Between a drone's motor and its nylon pod goes a plate, and I'd like you to design it. The datum is the rotor's axis, with x outward along the arm. The pod offers M2.5 screws at (-36, ±18) and (24, ±19) mm. Its hood rises 27.9 mm outboard. Inboard of x = -26 the arm's sleeve comes up through the plate's level, up to 15 mm either side of the centreline.

The motor is 45 mm across. Operators fit various makes, whose M3 holes lie on circles of 16, 19, 25 or 27 mm, four to a circle. Three 2.2 mm phase leads drop from the motor near (-2.5, 15.5), side by side in y at 2.5 mm pitch. Thrust is 21.5 N upward, torque 0.5 N m. We make 3,600 a year.

The plate is flat, so I rout it from 2 mm phenolic laminate. Between the screw rows, 60 mm apart, thrust bends it with 21.5 x 36 x 24 / 60 = 310 N mm. At the weakest section the holes leave 30 mm of width, and the stress is about 16 MPa. It gives about 0.6 mm, and the motor's own base stiffens it further.

Four radial slots, 3.2 mm wide, run from 8 to 13.5 mm off the axis. They take every hole circle from 16 to 27 mm, so one plate suits all the motors.

The outline is 66.8 x 48 mm. It stops 0.4 mm short of the hood. Inboard, two ears reach past the sleeve to the rear screws, 15.2 mm clear of the centreline. An 8 x 9 mm window with rounded corners passes the phase leads. There is a 9 mm hole in the centre.

CAD program (OpenSCAD, mm):

```openscad
// Motor plate.

$fn = 96;

PLATE_T = 2;
CLEAR_2_5 = 2.7;  // close clearance holes
CLEAR_3 = 3.2;
CORNER_R = 1.2;  // of routed outlines
POD_SCREW_X = -36;
POD_SCREW_Y = 18;
NOSE_SCREW = [24, 19];
MOTOR_PLATE_OUTLINE = [
    [-25.5, 12.5], [-33, 15.2], [-39.3, 15.2], [-39.3, 21],
    [-35, 21.5], [-17, 24], [27.5, 24]
];
MOTOR_SPACINGS = [16, 27];
MOTOR_RELIEF_D = 9;
PHASE_HOLE = [8, 9];
PHASE_HOLE_AT = [-1.5, 15.5];
PHASE_HOLE_R = 2;

// An outline from its half above the x axis, anticlockwise.
function both_sides(half) = concat(
    [for (p = half) [p[0], -p[1]]],
    [for (i = [len(half) - 1 : -1 : 0]) half[i]]
);

// Rounds the outer corners, then the inner ones.
module rounded(radius = CORNER_R) {
    offset(r = -radius) offset(delta = radius)
        offset(r = radius) offset(delta = -radius)
            children();
}

module motor_slots() {
    for (angle = [45 : 90 : 315])
        rotate(angle)
            hull()
                for (spacing = MOTOR_SPACINGS)
                    translate([spacing / 2, 0])
                        circle(d = CLEAR_3);
}

module phase_hole() {
    translate(PHASE_HOLE_AT)
        offset(r = PHASE_HOLE_R)
            square([PHASE_HOLE[0] - 2 * PHASE_HOLE_R, PHASE_HOLE[1] - 2 * PHASE_HOLE_R], center = true);
}

module screw_holes() {
    for (at = [[POD_SCREW_X, POD_SCREW_Y], NOSE_SCREW], way = [-1, 1])
        translate([at[0], way * at[1]])
            circle(d = CLEAR_2_5);
}

linear_extrude(height = PLATE_T)
    difference() {
        rounded() polygon(both_sides(MOTOR_PLATE_OUTLINE));
        motor_slots();
        phase_hole();
        circle(d = MOTOR_RELIEF_D);
        screw_holes();
    }
```
